- Overhead arm of a home gym's butterfly wing. A swinging press frame hangs from it.
- Datum: the point where its centre line crosses that of the upright below. The upright leans back 7 degrees, and its top plate is square to that lean, 35 mm below the datum.
- Upright joint: two M10 bolts along the upright's line, 55 mm either side of the datum.
- Rear: ends square against a vertical plate, 365 mm behind the datum and centred 11 mm below it.
- Side brace: two horizontal M10 bolts, 33 and 163 mm behind the datum and 6 mm below it.
- Press frame: a 20 mm pivot bush across the arm, 238 mm forward along the 7 degree rise and 10 mm above that line.
- Load: assume that a 1,335 N user pulls himself up on the press frame.
- Dry indoor use, 20,000 a year.

The rear joint is square to the floor, while the upright's plate is tilted 7 degrees. One tube with a single 7 degree bend meets both without wedges. The bend lies 88 mm behind the upright's line, at a 210 mm radius.

The tube is 50 x 70 x 2 mm S235, standing on its 50 mm side. A user hanging from the pivot puts 1,335 N x 183 mm = 244 Nm on the front bolt holes, about 32 MPa.

The front end runs 28 mm past the pivot. That leaves room for a 12 mm deep end plug clear of the 20.25 mm bush hole. The bush goes right through both walls and is welded at its ends.

The upright's bolts pass through plain 11 mm holes in the top and bottom walls, and the brace's through the sides. The tube is bent, drilled, welded and powder-coated.

The model, in CadQuery:

```python
"""Fly top, the butterfly wing's overhead arm. x runs forward and z up; the brief's datum is CROWN, at x = 393, z = 1827.5."""

import math

import cadquery as cq

WALL, CORNER = 2, 4  # wall and corner radius of all box tubes
WIDE = 50
DEEP = 70
T = 3
M10 = 11
HEAVY_HOLE = 20.25


def point(frame, x=0, y=0, z=0):
    return (frame * cq.Location((x, y, z))).toTuple()[0]


JOINT = 55
LONG_JOINT = 65
FLANGE_X = 295
UPRIGHT_X, KNEE_Z, LEAN, RISE, BEND_R = 548, 565, 7, 1272, 210
CROWN = (
    cq.Location((UPRIGHT_X, 0, KNEE_Z))
    * cq.Location((0, 0, 0), (0, 1, 0), -LEAN)
    * cq.Location((0, 0, RISE))
)  # where upright and top frame cross
TOP_BEND_X = -88
TOP_BEND = point(CROWN, TOP_BEND_X)
TOP_Z = TOP_BEND[2]
BRIDGE_Z = TOP_Z + 5
FLY_TOP_END = 266
FLY_TOP_START = (WIDE / 2 + T, 0, TOP_Z)
HANGER_PIVOT = point(CROWN, 238, 0, 10)

BEND_LENGTH = BEND_R * math.tan(math.radians(LEAN / 2))  # from the corner to each end of the bend
bend_end = point(CROWN, TOP_BEND_X + BEND_LENGTH)
fly_end = point(CROWN, FLY_TOP_END)

path = (
    cq.Workplane("XZ")
    .moveTo(FLY_TOP_START[0], TOP_Z)
    .lineTo(TOP_BEND[0] - BEND_LENGTH, TOP_Z)
    .tangentArcPoint((bend_end[0], bend_end[2]), relative=False)
    .lineTo(fly_end[0], fly_end[2])
    .wire()
)


def bar(corner):
    return (
        cq.Workplane(cq.Plane(origin=FLY_TOP_START, xDir=(0, 1, 0), normal=(1, 0, 0)))
        .rect(WIDE - 2 * CORNER, DEEP - 2 * CORNER)
        .offset2D(corner)
        .sweep(path)
    )


def drill(plane, d, *places):
    return cq.Workplane(plane).pushPoints(places).circle(d / 2).extrude(DEEP, both=True)


def pair(x, half):
    return [x - half, x + half]


TOP_BOLTS = [(x, BRIDGE_Z) for x in pair(FLANGE_X, LONG_JOINT)]
CROWN_BOLTS = [(x, 0) for x in pair(0, JOINT)]

result = (
    bar(CORNER)
    .cut(bar(CORNER - WALL))
    .cut(drill(cq.Plane(CROWN), M10, *CROWN_BOLTS))
    .cut(drill("XZ", M10, *TOP_BOLTS))
    .cut(drill("XZ", HEAVY_HOLE, (HANGER_PIVOT[0], HANGER_PIVOT[2])))
)
```
